- Covers the end of a fixed pivot pin in a robot's cast side wall, and keeps weld spatter off the screws that hold the pin.
- Datum: the wall's outer face, depths inward.
- The wall has a round recess, 93 mm across. The pin's head lies in it, 2.5 mm deep.
- Six countersunk screw heads lie flush in the pin's head; they reach out to 89 mm across.
- The pin has a blind centre hole, 30 mm across, from 2.5 to 12 mm deep.
- Nothing may stand out of the wall.
- No load but handling; it must come off for service and go back.
- 400 a year, two to a robot.

The screws fill the pin's head, so only the centre hole is left to hold a cap. I use it as a socket: a 29.8 mm stem carries a 26 × 2 mm O-ring, which grips the 30 mm hole. The groove is 26.8 mm across, which leaves 1.6 mm for a 2 mm cord: a fifth of squeeze. The cap needs no screw or thread to hold it, and the O-ring is cheap to renew.

The disc is 90 mm across, just past the screw heads' 89, and 2.5 mm thick, so it ends flush with the wall. The stem is 6.5 mm long and stops 3 mm short of the hole's floor, so the disc seats first.

An M5 hole is tapped right through the cap's centre. Without it, the cap can't be trusted to stay flush, and it gives no hold to take it off. The O-ring shuts the blind hole about 2.8 mm before the disc seats, and a solid cap squeezes 5.8 mm of air into 3 mm: 0.93 bar over 707 mm², about 65 N, pushes it back out, which is more than the O-ring can be relied on to hold. The air leaves by the M5 hole, and an M5 × 20 screw, turned in against the blind hole's floor, lifts the cap off: it meets the floor 12 mm down, and the 8 mm left bring the 6.5 mm stem right out. The O-ring only grips; nothing in the hole needs a seal.

Acetal doesn't rust and turns cleanly from rod. At 400 a year a mould isn't needed.

CAD program (FreeCAD, mm):

```python
"""Trunnion cap."""

import FreeCAD as App
import Part
from FreeCAD import Vector

LEAD_IN = 0.5


def seal_groove(bore, cord, middle):
    """For an O-ring on a spigot, which a bore of the ring's outside squeezes by a fifth."""
    return bore + 0.4 * cord, middle - 0.675 * cord, middle + 0.675 * cord


PIN_HEAD = (90, 9)
TRUNNION_CAP = 2.5
PLUG = (50, 30)
PLUG_SEAL = 26, 2  # the O-ring: bore, cord
CAP_SEAL_Z = TRUNNION_CAP + 3.3
CAP_THREAD = 5  # M5, tapped right through and drawn at its outside diameter: it lets the air out, and a screw in it lifts the cap off

start, end = 0, TRUNNION_CAP + 6.5
head_radius = PIN_HEAD[0] / 2
plug_radius = (PLUG[1] - 0.2) / 2
bore_radius = CAP_THREAD / 2
groove_diameter, groove_start, groove_end = seal_groove(*PLUG_SEAL, CAP_SEAL_Z)

# The closed section (radius, height), with a lead-in on each square outer edge
section = [
    (bore_radius + LEAD_IN, start),
    (head_radius - LEAD_IN, start),
    (head_radius, start + LEAD_IN),
    (head_radius, TRUNNION_CAP - LEAD_IN),
    (head_radius - LEAD_IN, TRUNNION_CAP),
    (plug_radius, TRUNNION_CAP),
    (plug_radius, groove_start),
    (groove_diameter / 2, groove_start),
    (groove_diameter / 2, groove_end),
    (plug_radius, groove_end),
    (plug_radius, end - LEAD_IN),
    (plug_radius - LEAD_IN, end),
    (bore_radius + LEAD_IN, end),
    (bore_radius, end - LEAD_IN),
    (bore_radius, start + LEAD_IN),
]
points = [Vector(r, 0, z) for r, z in section]
profile = Part.Face(Part.makePolygon(points + points[:1]))

result = profile.revolve(Vector(0, 0, 0), Vector(0, 0, 1), 360)
Part.show(result)
```
